In a servo motor's stator, each of twelve teeth carries its own coil. This part keeps the wire off the steel where it turns round the tooth's end.

Radii are from the motor's axis, heights from the core's end face.
- Tooth: 14 mm wide between radii 59.6 and 72.7, with a 27 mm tip inside that. The yoke has a 3 mm hole at radius 76.3 on the tooth's centre line.
- Film 0.3 mm thick lines the slots and stands 0.9 mm out of the core.
- Coil: 1.54 mm wire, four layers over the tooth's whole length and two more on its outer part, reaching a height of 17.6. Its first end rises at radius 74.6, 8.07 mm beside the centre line.
- A ring rests on the part at height 18.
- Stay between radii 58 and 80, within a 30 degree sector.
- Class F heat, 155 °C; winding tension.
- One design for both core ends: 288,000 a year.

The wire needs a round former and a wall at each side, at class F heat, so I mould it in glass-filled PPS. The nose has a 7.3 mm radius, which is half the tooth plus the film, so the wire runs straight from slot to end turn. It is hollow from the core's side, which keeps its walls between about 1.2 and 2.5 mm.

The inner cheek is 14 mm high, where only four layers lie. The outer one is 18 mm high and 36 wide; it holds all six layers and carries the ring. A slot at 8.07 mm on each side widens from 2 to 2.8 mm and lets the first wire end through.

Rebates 1 mm high beside the tooth take the film's 0.9 mm overhang, so there is no bare seam at the core's edge. A 2.9 mm peg, 3 mm long, locates the part in the yoke's hole. It parts at the face that lies on the core.

CAD program (build123d, mm):

```python
"""End insulator. Sits on a tooth's end face: a round nose between two cheeks, located by a peg in the yoke."""

from build123d import *

DRAFT = 1
CORE_DRAFT = 2
STATOR_ID = 116
TOOTH_W = 14
SLOT_BOTTOM = 72.7
TIP_ROOT = 59.6
PEG_D, PEG_R, PEG_L = 3, 76.3, 3
LINER_T = 0.3
NOSE_RISE, CHEEK_T, OUTER_CHEEK, INNER_CHEEK = 1, 1.3, (36, 18), (27, 14)
FIRST_LAYER = 8.07


def profile(points, plane=Plane.XZ):
    """A closed sketch through (u, v) or (u, v, corner radius)."""
    with BuildSketch(plane) as sketch:
        with BuildLine():
            Polyline([p[:2] for p in points], close=True)
        make_face()
        for u, v, radius in (p for p in points if len(p) > 2):
            fillet(sketch.vertices().sort_by_distance((u, v))[0], radius)
    return sketch.sketch


COIL_INNER, COIL_OUTER = TIP_ROOT + LINER_T, SLOT_BOTTOM - LINER_T


def insulator_hollow():
    r = TOOTH_W / 2 + LINER_T - 1.5
    with BuildPart() as hollow:
        with BuildSketch(Plane.YZ.offset(COIL_INNER)):
            Circle(r)
        extrude(amount=COIL_OUTER - COIL_INNER)
        with BuildSketch():
            with Locations(((COIL_INNER + COIL_OUTER) / 2, 0)):
                Rectangle(COIL_OUTER - COIL_INNER - 0.4, 3 * r)
        extrude(amount=2 * r, taper=DRAFT, mode=Mode.INTERSECT)
    return hollow.part


def liner_rebates():
    """The slots on both sides of a tooth, carried on into its end insulator."""
    with BuildPart() as rebates:
        with BuildSketch():
            with Locations([(SLOT_BOTTOM, side * (TOOTH_W + OUTER_CHEEK[0] / 2) / 2) for side in (1, -1)]):
                Rectangle(SLOT_BOTTOM - STATOR_ID / 2, OUTER_CHEEK[0] / 2, align=(Align.MAX, Align.CENTER))
        extrude(amount=NOSE_RISE)
    return rebates.part


nose = TOOTH_W / 2 + LINER_T
with BuildPart() as insulator:
    with BuildSketch(Plane.YZ.offset(COIL_INNER - 0.5)):
        with Locations((0, NOSE_RISE)):
            Circle(nose)
        Rectangle(2 * nose, NOSE_RISE, align=(Align.CENTER, Align.MIN))
        split(bisect_by=Plane.XZ, keep=Keep.BOTTOM)
    extrude(amount=COIL_OUTER - COIL_INNER + 1)
    for x, (width, height) in ((COIL_INNER - CHEEK_T / 2, INNER_CHEEK), (COIL_OUTER + CHEEK_T / 2, OUTER_CHEEK)):
        with BuildSketch():
            with Locations((x, 0)):
                Rectangle(CHEEK_T, width)
        extrude(amount=height, taper=0.6)
    # Slots for the coil's first lead
    for side in (1, -1):
        slot = [(side * FIRST_LAYER + u, v) for u, v in ((-1, 1.4), (1, 1.4), (1.4, OUTER_CHEEK[1]), (-1.4, OUTER_CHEEK[1]))]
        extrude(profile(slot, Plane.YZ.offset(COIL_OUTER)), amount=CHEEK_T, mode=Mode.SUBTRACT)
    with BuildSketch():
        with Locations(((COIL_OUTER + PEG_R + PEG_D) / 2 + 0.25, 0)):
            Rectangle(PEG_R + PEG_D - COIL_OUTER - 0.5, TOOTH_W - 2)
    extrude(amount=CHEEK_T, taper=CORE_DRAFT)
    revolve(profile([(PEG_R, 0), (PEG_R + (PEG_D - 0.1) / 2, 0), (PEG_R + (PEG_D - 0.1) / 2, 0.4 - PEG_L), (PEG_R + PEG_D / 2 - 0.4, -PEG_L), (PEG_R, -PEG_L)]), Axis((PEG_R, 0, 0), (0, 0, 1)))
    add(insulator_hollow(), mode=Mode.SUBTRACT)
    add(liner_rebates(), mode=Mode.SUBTRACT)

result = insulator.part
```
